A bright frame is wanted round the front camera of a toy quadcopter, to hide the edge of its dark window and protect the window's face when the aircraft hits something.

Take the front face of the camera head as z = 0, z forward, with the lens axis as centre; mm throughout. The head's flat face is 15 wide and 10 high. The window lies on it, centred, and goes in from the front after the frame. It is 11.8 × 7.4 at z = 0 and widens to 13.2 × 8.8 at z = 1.15, where its face is. A ring round the lens rises to z = 1.4.

The head tilts by 90° about a level axis 5 behind the face, under a plate 9.4 from that axis, and nothing on it may touch the plate. We build 200,000 aircraft a year, with one frame each.

The frame is a small ABS moulding, painted silver and glued to the head. Screws would not fit in a rim this narrow.

Its outline is 15 × 10.6 mm with 3 mm corners. The opening copies the window's slope with 0.1 mm all round: 12 × 7.6 mm at the back and 13.4 × 9 mm at the window's face. That leaves a rim 1.5 mm wide at the back for glue (1.2 mm above and below the window, where the outer 0.3 mm overhangs the head's flat face) and only 0.8 mm wide at the window's face, where it should look fine. The same slope centres the window as it goes in, and lets the frame leave a simple two-part mould.

The depth is 1.4 mm, so the rim stands 0.25 mm over the window's face and takes the scratches. A 0.25 mm bevel breaks its front edge. Seen from the side, the farthest corner is √(6.4² + 5.3²) = 8.3 mm from the tilt axis, so it clears the plate by at least 1 mm at any tilt.

The part in build123d (millimetres):

```python
"""Camera bezel."""

import math
from build123d import *

BEZEL, BEZEL_R, BEZEL_DEEP, BEZEL_RIM = (15, 10.6), 3, 1.4, (1.5, 0.8)  # the rim's width at the back and at the window's face
WINDOW_T = 1.15


def rect(x0, x1, y0, y1, r=0):
    return [(x0, y0, r), (x1, y0, r), (x1, y1, r), (x0, y1, r)]


def centred(wide, long, r=0, at=(0, 0)):
    return rect(at[0] - wide / 2, at[0] + wide / 2, at[1] - long / 2, at[1] + long / 2, r)


def outline(corners, inset=0.0):
    """A closed outline through anticlockwise corners (x, y, radius), moved inward by inset."""
    points, runs = [Vector(*c[:2]) for c in corners], []
    for k, corner in enumerate(corners):
        into, out = (points[k] - points[k - 1]).normalized(), (points[(k + 1) % len(points)] - points[k]).normalized()
        turn = math.atan2(into.cross(out).Z, into.dot(out))
        inward = Vector(-into.Y - out.Y, into.X + out.X).normalized()
        tip = points[k] + inward * (inset / math.cos(turn / 2))
        r = max(corner[2] - inset * math.copysign(1, turn), 0.1) if corner[2:] and corner[2] else 0
        reach = r * abs(math.tan(turn / 2))
        runs.append((tip - into * reach, tip + inward * math.copysign(r / math.cos(turn / 2) - r, turn), tip + out * reach))
    edges = []
    for run, following in zip(runs, runs[1:] + runs[:1]):
        if (run[0] - run[2]).length > 1e-6:
            edges.append(Edge.make_three_point_arc(*run))
        if (run[2] - following[0]).length > 1e-6:
            edges.append(Edge.make_line(run[2], following[0]))
    return Wire(edges)


def tower(corners, *levels, on=Plane.XY):
    """One outline at several levels (z, inset), joined by straight walls."""
    return Solid.make_loft([on * Pos(0, 0, z) * outline(corners, inset) for z, inset in levels], ruled=True)


with BuildPart() as bezel:
    add(tower(centred(*BEZEL, BEZEL_R), (0, 0), (BEZEL_DEEP - 0.25, 0.02), (BEZEL_DEEP, 0.25)))
    add(tower(centred(*BEZEL, BEZEL_R), (0, BEZEL_RIM[0]), (WINDOW_T, BEZEL_RIM[1]), (BEZEL_DEEP, BEZEL_RIM[1] - 0.02)), mode=Mode.SUBTRACT)

result = bezel.part
```
